A spraying drone stands on four legs that lean outward 16.5° from upright. This part joins one leg to the underside of the frame's plate. Datum: the point where the leg's axis meets that underside, x outboard, y fore and aft.

The plate is 4 mm thick and ends 7.8 mm outboard of the datum, with four 4.5 mm holes at x -12 and +1, y ±21, for M4 x 10 screws from above. The leg is a tube 25 mm outside. Its end stops 10 mm short of the datum along its axis, and a 4.2 mm fore-and-aft hole crosses it at 32 mm. An M4 x 35 bolt and nut go through there, with 29 mm between head and nut.

A body cover surrounds it: the opening is 56 mm wide fore and aft, starts 27 mm inboard and is open outboard.

In a hard landing the ground pushes up with 480 N, 478 mm down the leg. The leg must not rattle, and must come out for repair. Mud, fertiliser. 240 a year.

The landing force acts 136 mm outboard and tries to prise the inboard edge off the plate. It levers about the plate's edge, 7.8 mm outboard, which gives the inboard screws a 20 mm lever and the outer two 7 mm. The two inboard screws take about 1.4 kN each; a stainless M4 of class 70 yields at about 3.9 kN. The flange reaches 17 mm outboard of the datum only to cover the barrel: past the plate it bears on nothing.

It is milled from 6061-T6. The top face is cut at 16.5°, so the leg gets its lean from this one piece. Four M4 threads go 8.5 mm deep. The flange is 52 mm wide and passes the 56 mm opening.

A 31 mm barrel runs down the leg to 50 mm. Its bore is 25.25 mm and 40 mm deep, with a 0.5 mm lead-in. That easy fit would rattle, so a 2 mm slit on the inboard side lets the cross bolt draw the barrel onto the tube. Spot faces 29 mm apart give its head and nut flat seats. Slackened and unbolted, the leg slides out.

CAD program (FreeCAD, mm):

```python
"""Leg socket. The origin is the datum, but z runs up the leg's axis and x square to it, so the face under the plate lies at 16.5 degrees."""

import FreeCAD as App
import Part
from FreeCAD import Vector

LEG_D = 25
SEAT_PLAY, LEAD_IN = 0.25, 0.5   # the socket takes drawn tube of +-0.15
PITCH = {2: 0.4, 3: 0.5, 4: 0.7, 5: 0.8, 6: 1}
LEG_ANGLE = 16.5
SOCKET_D, SOCKET_L, SOCKET_SEAT, SOCKET_BOLT, SOCKET_WEDGE = 31, 50, 10, 32, 14
SOCKET_SLIT = (2, 18)       # width, and where it ends: the cross bolt draws the socket shut on the leg
SOCKET_FLANGE, SOCKET_SCREWS = (-22, 8, 26), [(x, y) for x in (-12, 1) for y in (-21, 21)]
BOLT_HOLE, BOLT_GRIP, SPOT_D = 4.2, 29, 12   # cross bolts, between spot faces
X_WAY = App.Rotation(Vector(0, 1, 0), 90)
DOWN = Vector(0, 0, -1)


def drilled(d, depth):
    """A flat-bottomed hole, down from the origin."""
    return Part.makeCylinder(d / 2, depth, Vector(0, 0, 0), DOWN)


def seat(d, depth, z):
    """A flat-bottomed bore with a lead-in, up from z."""
    lead_in = Part.makeCone(d / 2 + LEAD_IN, d / 2, LEAD_IN, Vector(0, 0, z))
    return lead_in.fuse(Part.makeCylinder(d / 2, depth - LEAD_IN, Vector(0, 0, z + LEAD_IN)))


def tapped(m, depth):
    """A blind thread, drilled three pitches deeper."""
    core = drilled(m - PITCH[m], depth + 3 * PITCH[m])
    return core.fuse(drilled(m, depth))


def across(d, z, angle):
    """A place on the outside of a round piece, z outward."""
    turn = App.Placement(Vector(0, 0, 0), App.Rotation(Vector(0, 0, 1), angle))
    return turn * App.Placement(Vector(d / 2, 0, z), X_WAY)


SOCKET_TOP = App.Placement(Vector(0, 0, 0), App.Rotation(Vector(0, 1, 0), LEG_ANGLE))
SOCKET_CROSSING = (-SOCKET_BOLT, 270)


def spot_faces(z, side):
    """Where the head of a cross bolt bears, and where its nut does."""
    return [across(BOLT_GRIP, z, side + turn) for turn in (0, 180)]


inner, outer, half = SOCKET_FLANGE
points = [(inner, -half), (outer, -half), (SOCKET_D / 2 + 0.5, -8), (SOCKET_D / 2 + 0.5, 8), (outer, half), (inner, half)]
outline = Part.makePolygon([Vector(x, y, -SOCKET_WEDGE) for x, y in points + points[:1]])
socket = Part.Face(outline).extrude(Vector(0, 0, 2 * SOCKET_WEDGE))
# the upright edges are centred on z = 0
socket = socket.makeFillet(4, [e for e in socket.Edges if abs(e.CenterOfMass.z) < 0.01])
above = Part.makeBox(100, 100, 50, Vector(-50, -50, 0))
socket = socket.cut(above.transformed(SOCKET_TOP.toMatrix()))

socket = socket.fuse(Part.makeCylinder(SOCKET_D / 2, SOCKET_L - SOCKET_WEDGE, Vector(0, 0, -SOCKET_L))).removeSplitter()
socket = socket.cut(seat(LEG_D + SEAT_PLAY, SOCKET_L - SOCKET_SEAT, -SOCKET_L))

r = SOCKET_SLIT[0] / 2
slit_end = -SOCKET_SLIT[1]
a = Vector(-SOCKET_D, -r, -SOCKET_L - 1)
b = Vector(-SOCKET_D, r, -SOCKET_L - 1)
c = Vector(-SOCKET_D, r, slit_end - r)
d = Vector(-SOCKET_D, -r, slit_end - r)
slit = Part.Wire([
    Part.LineSegment(a, b).toShape(),
    Part.LineSegment(b, c).toShape(),
    Part.Arc(c, Vector(-SOCKET_D, 0, slit_end), d).toShape(),
    Part.LineSegment(d, a).toShape(),
])
socket = socket.cut(Part.Face(slit).extrude(Vector(SOCKET_D, 0, 0)))

for x, y in SOCKET_SCREWS:
    place = SOCKET_TOP * App.Placement(Vector(x, y, 0), App.Rotation())
    socket = socket.cut(tapped(4, 8.5).transformed(place.toMatrix()))

for place in spot_faces(*SOCKET_CROSSING):
    socket = socket.cut(Part.makeCylinder(SPOT_D / 2, 3).transformed(place.toMatrix()))
    socket = socket.cut(drilled(BOLT_HOLE, BOLT_GRIP / 2).transformed(place.toMatrix()))

result = socket.removeSplitter()
Part.show(result)
```
